- Front and inner part of an inverted U that carries the hand's push down to a stamp's axle.
- Datum: stamp centre on the paper, stamp at rest; y rear, z up, mm.
- Load 100 N, 50 N a leg. Stroke 40; legs must end at z 44.7, and feet stop them at z 4.7.
- Axle, 3 across, 64.6 long with 0.3 chamfers, z 48.5: shifts from y 0 to -4.2 and back in each stroke.
- Frame walls at x ±26.3; collars at y ±9.9. At full stroke a window lies below, top z 69.6, out to x ±22.4.
- A back shell closes the U behind y 5.5. A steel band covers it, inside x ±32.5.
- Return springs in the legs: 4.2 across, at x ±30.2, y 5.
- Lock rocker inside: legs x 28.1 to 29.5, pivots 2.4 across at y -3.3, z 95. Hooks swing out forward at z 59 to 65; a button's fork, 8.4 wide, enters at z 115.3.
- 100,000 a year.

So much has to go inside the U that I make it a trough open to the rear, with an inner wall of 1.16 mm. The mould's core draws straight out once a side core has left the axle's slot in each leg, and the rocker goes in before yoke and back are joined. Acetal slides well on the frame and bears the axle without grease of its own.

A spine in each leg separates rocker and spring. It ends 0.3 mm in front of the coils and so keeps them from bowing forward. At the axle it widens to 2.8 mm at its root. Draft and the axle's chamfered end leave 2.2 mm of that to bear. With the inner wall that gives 3.4 mm of bearing, or 50 / (3.4 x 3) = 4.9 MPa.

The axle's slots are level, 3.2 mm high and closed at both ends, so they also hold it when the springs snap the yoke back. The front has windows for hooks and fork. Along the rear edge of the inner wall runs a step, 1 mm long, for ultrasonic welding, and two dowels locate the back. Onto a step 0.47 mm deep the back's lip would slide with no interference, so nothing would melt and the joint would not weld. The step's side face therefore stands 0.2 mm further out toward the lip, which leaves the step 0.27 mm deep. Only the last 0.3 mm, at its rear edge, keeps the 0.47 mm, as a lead-in.

CAD program (FreeCAD, mm):

```python
"""Yoke. A trough that is open to the rear: front face, inner wall, and a spine in each leg that bears on the axle and guides the spring."""

import FreeCAD as App
import Part
from FreeCAD import Vector
from math import atan2, cos, radians, sin, sqrt, tan

DRAFT = 0.6
LEAN = tan(radians(DRAFT))
PLAY = 0.2  # running clearance
FIT = 0.3  # where two moulded pieces must pass: on a pin's diameter, or behind a barb
BARB = 0.7  # height of the snaps' barbs
STROKE = 40
PIN_Z = 28.5
AXLE_D = 3
AXLE_Z = PIN_Z + STROKE / 2
TURN_ANGLE, TURN_R0, TURN_R1 = 40, 10, 8  # the frame's slot, which shifts the axle: its steepest slope, and the radii of its run-in and crest
THROW = (TURN_R0 + TURN_R1) * (1 - cos(radians(TURN_ANGLE)))
BAND_X, BAND_Y, BAND_Z, BAND_T, BAND_R, CROWN_R = 33.5, 9.7, 117.8, 1, 6.5, 300
LEG_X, LEG_Y, LEG_Z, BAR_Z, BAR_R = 26.6, 8.3, 44.7, 110.7, 2.5
STRIP_Y0, STRIP_Y1, STRIP_H = -6, 5.5, 0.25
YOKE_T, YOKE_IN, SPINE_X, SPINE_Y, SPINE_Z = 1.3, 7.4, 29.7, 2.6, 107
DOWEL_D, DOWEL_AT = 1.7, (30.65, 101)
LAP_T, LAP_L = 0.6, 1  # the step on which the yoke's halves are welded
MELT, LEAD_IN = 0.2, 0.3  # the step's interference with the back's lip, and the length at its rear edge that has none
SHOE_Z = 53.2
SPRING_D = 4.2
SPRING_X = 30.2
SPRING_Y = 5
PIVOT_Y = -3.3
PIVOT_Z = 95
PIVOT_D = 2.4
LINK_Y0 = -4.8
HOOK_Z = 64.8
HOOK_H = 5.5
LOCK_SPRING_Z = 114.2
STEM_H = 1.6
STEM_Z = 115.3
BOSS_X = 2.8
ARM_T = 1.3


def block(x0, x1, y0, y1, z0, z1):
    return Part.makeBox(x1 - x0, y1 - y0, z1 - z0, Vector(x0, y0, z0))


def line(start, end):
    return Part.LineSegment(start, end).toShape()


def arc(start, middle, end):
    return Part.Arc(start, middle, end).toShape()


def loft(start, end):
    return Part.makeLoft([start, end], True, True)


def tapered(points, height, angle):
    """A prism on a convex outline; its sides lean inward along the height."""
    inset = height.Length * tan(radians(angle))
    end = []
    for i, p in enumerate(points):
        a = (p - points[i - 1]).normalize()
        b = (points[(i + 1) % len(points)] - p).normalize()
        end.append(p + height + (b - a) * (inset / a.cross(b).Length))
    return loft(Part.makePolygon(points + points[:1]), Part.makePolygon(end + end[:1]))


def rib(points):
    """An outline in (x, z), run from the front face to the spine's rear; it narrows toward the rear."""
    return tapered([Vector(x, -YOKE_IN, z) for x, z in points], Vector(0, YOKE_IN + SPINE_Y, 0), DRAFT)


def pair(solid):
    """The right-hand feature and its left-hand twin."""
    return [solid, solid.mirror(Vector(0, 0, 0), Vector(1, 0, 0))]


def arch(y, x, z, r, z0):
    """The yoke seen from the front: upright sides, a crowned top and round corners."""
    crown = CROWN_R - BAND_Z + z
    rise = sqrt((crown - r) ** 2 - (x - r) ** 2)  # from the crown's centre to the corners' centres
    k = crown / (crown - r)
    side_z = z - crown + rise
    top_x, top_z = (x - r) * k, z - crown + rise * k
    half = atan2(rise, x - r) / 2  # half the angle of a corner
    mid_x, mid_z = x - r + r * cos(half), side_z + r * sin(half)
    return Part.Wire([
        line(Vector(-x, y, z0), Vector(x, y, z0)),
        line(Vector(x, y, z0), Vector(x, y, side_z)),
        arc(Vector(x, y, side_z), Vector(mid_x, y, mid_z), Vector(top_x, y, top_z)),
        arc(Vector(top_x, y, top_z), Vector(0, y, z), Vector(-top_x, y, top_z)),
        arc(Vector(-top_x, y, top_z), Vector(-mid_x, y, mid_z), Vector(-x, y, side_z)),
        line(Vector(-x, y, side_z), Vector(-x, y, z0)),
    ])


def band_arch(y, inset, z0=LEG_Z):
    return arch(y, BAND_X - inset, BAND_Z - inset, BAND_R - inset, z0)


def leg_arch(y, outset, z0=LEG_Z - 5):
    return arch(y, LEG_X + outset, BAR_Z + outset, BAR_R + outset, z0)


def forward(outline, length):
    """An outline extruded toward the front."""
    return Part.Face(outline).extrude(Vector(0, -length, 0))


def yoke_face():
    """The yoke's front face, which slopes in toward the opening."""
    rims = loft(leg_arch(-LEG_Y, STRIP_H), leg_arch(-BAND_Y, 4.6))
    return forward(band_arch(-YOKE_IN, BAND_T), BAND_Y - YOKE_IN).cut(rims)


def axle_slots():
    """Level slots in which the axle shifts; closed at both ends, to bear the yoke's snap back."""
    x, r = LEG_X - 1, (AXLE_D + PLAY) / 2
    z0, z1 = AXLE_Z - r, AXLE_Z + r
    outline = Part.Wire([
        line(Vector(x, -THROW, z0), Vector(x, 0, z0)),
        arc(Vector(x, 0, z0), Vector(x, r, AXLE_Z), Vector(x, 0, z1)),
        line(Vector(x, 0, z1), Vector(x, -THROW, z1)),
        arc(Vector(x, -THROW, z1), Vector(x, -THROW - r, AXLE_Z), Vector(x, -THROW, z0)),
    ])
    return pair(Part.Face(outline).extrude(Vector(2 * BAND_X - LEG_X + 1, 0, 0)))


def pivot_seats():
    """Seats of the link's pivots, which flare toward the rear."""
    r, y, flare = (PIVOT_D + FIT) / 2, PIVOT_Y + BAND_Y, BAND_Y * LEAN
    x = SPINE_X - 0.1
    top, bottom = Vector(x, PIVOT_Y, PIVOT_Z + r), Vector(x, PIVOT_Y, PIVOT_Z - r)
    rear_bottom = Vector(x, y, PIVOT_Z - r - flare)
    rear_top = Vector(x, y, PIVOT_Z + r + flare)
    outline = Part.Wire([
        arc(top, Vector(x, PIVOT_Y - r, PIVOT_Z), bottom),
        line(bottom, rear_bottom),
        line(rear_bottom, rear_top),
        line(rear_top, top),
    ])
    return pair(Part.Face(outline).extrude(Vector(BAND_X - SPINE_X + 0.1, 0, 0)))


def yoke_windows():
    """For the lock's hooks and the button's stem."""
    y0, y1 = -BAND_Y - 1, -YOKE_IN
    hook = block(LEG_X + YOKE_T + 0.05, SPINE_X - 0.05, y0, y1, HOOK_Z - HOOK_H - 0.3, HOOK_Z + 0.8)
    stem_x = BOSS_X + ARM_T + BARB
    stem = block(-stem_x, stem_x, y0, y1, STEM_Z - STEM_H / 2 - 2 * PLAY, BAND_Z)
    return pair(hook) + [stem]


def weld_lap():
    """The step all along the seam of the yoke's inner wall: a shear joint for ultrasonic welding, with the material that must melt."""
    inner = forward(leg_arch(YOKE_IN, YOKE_T - LAP_T), YOKE_IN)
    melt = forward(leg_arch(STRIP_Y1 - LEAD_IN, YOKE_T - LAP_T + MELT), YOKE_IN)
    return forward(leg_arch(STRIP_Y1, YOKE_T, LEG_Z), LAP_L).cut(inner).cut(melt)


def spring_mouths():
    """Lead-ins at the legs' ends, which ride down over the coils."""
    r = SPRING_D / 2 + 0.7
    corners = [(-r, -r), (r, -r), (r, r), (-r, r)]
    return pair(tapered([Vector(SPRING_X + x, SPRING_Y + y, LEG_Z) for x, y in corners], Vector(0, 0, 2), 20))


depth = (STRIP_Y1 + YOKE_IN) * LEAN
wall = loft(leg_arch(-YOKE_IN, YOKE_T, LEG_Z), leg_arch(STRIP_Y1, YOKE_T - depth, LEG_Z))
opening = loft(leg_arch(STRIP_Y0, depth), leg_arch(STRIP_Y1, 0))
spine = [(SPINE_X, LEG_Z), (SPINE_X + YOKE_T, LEG_Z), (SPINE_X + YOKE_T, SPINE_Z), (SPINE_X, SPINE_Z)]
x = BAND_X - BAND_T
bearing = [(SPINE_X + 0.5, LEG_Z), (x, LEG_Z), (x, SHOE_Z), (SPINE_X + 0.5, SHOE_Z + 4)]  # widens the spine on the axle and backs the band's tip

dowel_x, dowel_z = DOWEL_AT
dowel_r = (DOWEL_D + 0.2) / 2
dowel_l = YOKE_IN + SPINE_Y
dowel_root = Part.makeCone(
    dowel_r,
    dowel_r - dowel_l * LEAN,
    dowel_l,
    Vector(dowel_x, -YOKE_IN, dowel_z),
    Vector(0, 1, 0),
)
# the root stands out on the spine's outer side only
dowel_root = dowel_root.common(
    block(SPINE_X + YOKE_T / 2, BAND_X, -BAND_Y, STRIP_Y1, dowel_z - DOWEL_D, dowel_z + DOWEL_D)
)
dowel = Part.makeCylinder(DOWEL_D / 2, 3, Vector(dowel_x, SPINE_Y, dowel_z), Vector(0, 1, 0))

yoke = yoke_face().fuse(wall).cut(opening)
yoke = yoke.cut(forward(leg_arch(STRIP_Y0, STRIP_H), BAND_Y + STRIP_Y0))
for added in (
    pair(rib(spine)),
    pair(rib(bearing)),
    pair(dowel_root),
    pair(dowel),
    pair(block(9, 9 + YOKE_T, -YOKE_IN, LINK_Y0, BAR_Z + 1, LOCK_SPRING_Z - 1)),  # the link rests on these
):
    yoke = yoke.fuse(added)
yoke = yoke.removeSplitter()
for removed in (axle_slots(), pivot_seats(), yoke_windows(), spring_mouths(), [weld_lap()]):
    yoke = yoke.cut(removed)

result = yoke.removeSplitter()
Part.show(result)
```
